Front half of a motion-sensor box below an outdoor lamp. Millimetres; x right, y up, z forward.

- Lamp: metal face at z = −23.5; M3 screws at (±9, −20) tighten through 9 mm washers on 5.6 collars standing 2.2 proud; four wires pass between. A silicone gasket, 27 × 10, surrounds wires and collars; it stands 0.3 proud of the metal face and wants pressing flush.
- Rear half: meets at z = −32. Outline 71 × 65, centred on y = −63.5, plus a neck 34 wide up to y = −12. Its groove, 1.5 wide and 2.5 deep, starts 1.1 inside the outline; a 1.5 cord in it wants squeezing to 1.
- Circuit board: face at z = −33, 2.9 tapping screws at (±27.5, −39) and (±27.5, −88).
- Lens foil: 22.8 high, radius 21.8 about the upright axis x = 0, z = −21.5, centred on y = −72; sees 144° through a sponge squeezed to 1. Its retainer screws to z = −25 at (±26.5, −72).
- Three 5 mm shafts with 1.5 O-rings point down at x = 0 and ±14, z = −26.5.

IP44, mains inside; 100,000 a year.

Mains inside and so many features in one shell lead to injection-moulded polycarbonate, V0 grade. One slide forms the shaft holes.

The general wall is 2.2 mm, the height of the lamp's collars. The collars pass through 5.9 mm holes, so the screws tighten on metal and don't crush the plastic. Their 9 mm washers reach over the holes' edges and hold the shell, and the neck's flat face presses the gasket flush.

The lens sits in a half-round hood of 24 mm radius with a 1.2 mm wall, which leaves the sponge its 1 mm. The window is about 17 mm high and opens some 157°, more than the lens's 144°. The hood's top and bottom slope by 12.5° and still leave 23 mm inside at the front for the foil.

A tongue 0.9 mm thick and 1.5 mm long enters the rear half's groove and squeezes the cord to 1 mm. Four bosses with 2.5 mm pilot holes, 10 mm deep, end on the circuit board. Seats 7.4 mm wide squeeze the O-rings by 20%.

CAD program (FreeCAD, mm):

```python
"""Sensor front."""

import math

import FreeCAD as App
import Part
from FreeCAD import Vector

WALL = 2
DRAFT_PLASTIC = 1.5
BOSS_D = 6.4
NECK_Y = -20
NECK_Z = -23.5
NECK_W = 34
NECK_TOP = -12
NECK_SCREWS = [(-9, NECK_Y), (9, NECK_Y)]
LIMITER_D = 5.6
GROMMET_D = 7.6
BOX_W, BOX_TOP, BOX_BOTTOM, BOX_R = 71, -31, -96, 4.5
BOX_H, BOX_Y = BOX_TOP - BOX_BOTTOM, (BOX_TOP + BOX_BOTTOM) / 2
CROWN_R = 200
CROWN_Y = -68
CROWN_Z = -16.5
SEAM_Z = -32
BOX_WALL, LAP_H, LAP_PLAY = 2.2, 1.5, 0.2
LIP_T = 1.1
HOOD_R, HOOD_Y, HOOD_Z, HOOD_H, HOOD_SLOPE, HOOD_WALL = 24, -72, -21.5, 35.5, 12.5, 1.2
PANE_H, PANE_END_Z = 17.2, -17
RETAINER_FOOT, RETAINER_X, RETAINER_BOSS, RETAINER_PILOT = -5.5, 26.5, 5, 1.8
RETAINER_SCREWS = [(sx * RETAINER_X, HOOD_Y) for sx in (-1, 1)]
PCB_Z = -33
BOX_SCREWS = [(sx * 27.5, BOX_Y + sy * 24.5) for sx in (-1, 1) for sy in (-1, 1)]
PILOT_D = 2.5
PILOT_DEPTH = 10
KNOB_HOLE = 5.5
KNOB_SEAT_D, KNOB_SEAT_L = 7.4, 1.6  # squeezes an O-ring 5 x 1.5 on the shaft by 20 %
TRIMMER_AXIS = 6.5
KNOB_X = (0, -14, 14)


def rounded_rect(w, h, r, z, at):
    """The wire of a rounded rectangle at height z."""
    arcs = []
    for i, (sx, sy) in enumerate([(1, 1), (-1, 1), (-1, -1), (1, -1)]):
        center = Vector(at[0] + sx * (w / 2 - r), at[1] + sy * (h / 2 - r), z)
        arcs.append(Part.makeCircle(r, center, Vector(0, 0, 1), 90 * i, 90 * i + 90))
    edges = []
    for arc, following in zip(arcs, arcs[1:] + arcs[:1]):
        edges += [arc, Part.makeLine(arc.Vertexes[-1].Point, following.Vertexes[0].Point)]
    return Part.Wire(edges)


def slab(w, h, r, z0, z1, draft=0, at=(0, 0)):
    """A rounded rectangle that narrows by its draft from z0 to z1."""
    d = abs(z1 - z0) * math.tan(math.radians(draft))
    start = rounded_rect(w, h, r, z0, at)
    end = rounded_rect(w - 2 * d, h - 2 * d, r - d, z1, at)
    return Part.makeLoft([start, end], True, True)


def posts(places, d, z0, z1, draft=0):
    """Round posts or holes that narrow by their draft from z0 to z1."""
    length = abs(z1 - z0)
    direction = Vector(0, 0, 1 if z1 > z0 else -1)
    end_r = d / 2 - length * math.tan(math.radians(draft))
    solids = []
    for x, y in places:
        if draft:
            solids.append(Part.makeCone(d / 2, end_r, length, Vector(x, y, z0), direction))
        else:
            solids.append(Part.makeCylinder(d / 2, length, Vector(x, y, z0), direction))
    return Part.makeCompound(solids)


def box_outline(inset, z0, z1, draft=0):
    """The box, so far inside the seam's outline."""
    return slab(BOX_W - 2 * inset, BOX_H - 2 * inset, BOX_R - inset, z0, z1, draft, (0, BOX_Y))


def neck_outline(inset, z0, z1, draft=0):
    """The neck, so far inside the seam's outline."""
    neck_h = NECK_TOP - BOX_Y
    return slab(NECK_W - 2 * inset, neck_h - 2 * inset, BOX_R - inset, z0, z1, draft, (0, BOX_Y + neck_h / 2))


def sensor_outline(inset, z0, z1):
    """Box and neck, so far inside the seam's outline."""
    return box_outline(inset, z0, z1).fuse(neck_outline(inset, z0, z1)).removeSplitter()


def hood(inset):
    barrel = Part.makeCylinder(
        HOOD_R - inset, 2 * HOOD_H, Vector(0, HOOD_Y - HOOD_H, HOOD_Z), Vector(0, 1, 0)
    )
    body = barrel.common(
        slab(3 * HOOD_R, HOOD_H - 2 * inset, 8, HOOD_Z + 0.3, 10, HOOD_SLOPE, (0, HOOD_Y))
    )
    if inset:
        return body
    # only the two arched edges rise from the hood's flat bottom
    return body.makeFillet(1, [e for e in body.Edges if e.BoundBox.ZLength > 1])


def crown_faces(body):
    return [f for f in body.Faces if isinstance(f.Surface, Part.Sphere)]


def sensor_front_body(inset):
    """The front shell's outside, or with an inset of one wall the room in it."""
    crown = Part.makeSphere(CROWN_R - inset, Vector(0, CROWN_Y, CROWN_Z - CROWN_R), Vector(0, -1, 0))
    body = box_outline(inset, SEAM_Z, CROWN_Z + 1, DRAFT_PLASTIC).common(crown)
    body = body.makeFillet(1 if inset else 2, crown_faces(body)[0].Edges)
    body = body.fuse(neck_outline(inset, SEAM_Z, NECK_Z - inset, DRAFT_PLASTIC))
    body = body.fuse(hood(HOOD_WALL if inset else 0)).removeSplitter()
    if not inset:
        # the hood's foot is the hole in the crown's face
        top = [f for f in crown_faces(body) if len(f.Wires) > 1][0]
        foot = min(top.Wires, key=lambda w: w.Length)
        body = body.makeFillet(0.8, foot.Edges)
    return body


def pane():
    return slab(3 * HOOD_R, PANE_H + 0.6, 1, 5, PANE_END_Z, 1, (0, HOOD_Y))


def knob_bores():
    """The O-rings' seats and the shafts' holes, into the box from its outer face."""
    bores = []
    for x in KNOB_X:
        start = Vector(x, BOX_BOTTOM, PCB_Z + TRIMMER_AXIS)
        seat = Part.makeCylinder(KNOB_SEAT_D / 2, KNOB_SEAT_L, start, Vector(0, 1, 0))
        hole = Part.makeCylinder(KNOB_HOLE / 2, BOX_WALL + 1, start, Vector(0, 1, 0))
        bores.append(seat.fuse(hole))
    return Part.makeCompound(bores)


def retainer_pilots(d):
    start = HOOD_Z + RETAINER_FOOT + WALL
    return posts(RETAINER_SCREWS, d, start, start + 5.1, 0.6)


outside = sensor_front_body(0)
box_bosses = posts(BOX_SCREWS, BOSS_D, CROWN_Z, PCB_Z, 0.75)
retainer_bosses = posts(
    RETAINER_SCREWS, RETAINER_BOSS, CROWN_Z, HOOD_Z + RETAINER_FOOT + WALL, 0.75
)
# the bosses stay standing where the room leaves them out
room = sensor_front_body(BOX_WALL).cut(box_bosses).cut(retainer_bosses)

result = (
    outside
    .fuse(sensor_outline(LIP_T + LAP_PLAY, SEAM_Z, SEAM_Z - LAP_H))  # tongue
    .cut(sensor_outline(BOX_WALL, SEAM_Z, SEAM_Z - LAP_H))
    .cut(room)
    .cut(pane())
    .cut(posts(BOX_SCREWS, PILOT_D, PCB_Z, PCB_Z + PILOT_DEPTH, 0.6))
    .cut(retainer_pilots(RETAINER_PILOT))
    .cut(posts([(0, NECK_Y)], GROMMET_D - 1.6, NECK_Z, SEAM_Z))
    .cut(posts(NECK_SCREWS, LIMITER_D + 0.3, NECK_Z, SEAM_Z))
    .cut(knob_bores())
)
Part.show(result)
```
